Someone wading up behind the boat must find the emergency stop at once. This part holds the button astern of the bridge, facing up and aft, and no higher than the roof.

Datum: the underside of the roof at its aft edge. The roof is 5 mm thick. It has two 5.5 mm holes, 12 mm forward of the edge and 18 mm to each side of the centreline. The electronics box begins 43 mm forward of the edge.

The button fits a 22.3 mm panel hole. Its head is 36 mm across and 24 high, its nut 26 mm across flats, and its body reaches 30 mm behind the panel. Count on a slap of 150 N. Sun and spray. Build 20 a year.

A slap of 150 N square on the button is the load, and a single bend gives the right direction. I laser the bracket from 4 mm 5052 and fold it once by 45 degrees, so the panel slopes down and aft and the button faces up and aft. It is painted yellow to be found.

The foot lies under the roof and is 46 mm long, which stops 5 mm short of the box. The panel is 64 mm long. The button sits 38 mm down the slope, where the top of its head stays just below the roof's upper face.

The width of 56 mm leaves 10 mm each side of the head. At the bend the slap makes 150 N x 38 mm = 5.7 N m on 149 mm³, or 38 MPa. Across the screw holes it is about 65 MPa, against a yield of 193. The corners are rounded to 8 mm for bare hands.

CAD program (build123d, mm):

```python
"""Stop bracket. Holds the stop button out in the open astern of the bridge, facing up and aft.
Origin on its top face at the corner of the bend, level with the roof's underside and 8 mm astern of the roof's aft edge; x to port, y aft, z up."""

import math
from build123d import *

SIDES = (1, -1)
CLEAR = {2.5: 2.9, 3: 3.4, 4: 4.5, 5: 5.5, 6: 6.6}  # clearance holes
EDGE_R = 8
SHEET = 4
SHEET_R = 5
PANEL_W = 56
PANEL_FOOT = 46
PANEL_L = 64
PANEL_SLOPE = 45
PANEL_SCREWS = [(i * 18, -20) for i in SIDES]
BUTTON_AT, BUTTON_HOLE = 38, 22.3  # IEC 60947-5-1 panel hole


def tan(degrees):
    return math.tan(math.radians(degrees))


def folded(points, thickness, radius):
    """The section of a bent sheet, from the corners of its middle line."""
    with BuildSketch() as section:
        with BuildLine():
            FilletPolyline(*points, radius=radius + thickness / 2)
        trace(line_width=thickness)
    return section.sketch


BUTTON_SEAT = Rot(-PANEL_SLOPE, 0, 0) * Pos(0, BUTTON_AT)

end = (Rot(-PANEL_SLOPE, 0, 0) * Pos(0, PANEL_L, -SHEET / 2)).position
section = folded([(-PANEL_FOOT, -SHEET / 2), (-SHEET / 2 * tan(PANEL_SLOPE / 2), -SHEET / 2), (end.Y, end.Z)], SHEET, SHEET_R)
with BuildPart() as bracket:
    extrude(Plane.YZ * section, PANEL_W / 2, both=True)
    fillet(bracket.edges().filter_by(GeomType.LINE).filter_by(lambda e: abs(e.length - SHEET) < 0.01), EDGE_R)
    with Locations(PANEL_SCREWS):
        Hole(CLEAR[5] / 2, SHEET)
    with Locations(BUTTON_SEAT):
        Hole(BUTTON_HOLE / 2, SHEET)

result = bracket.part
```
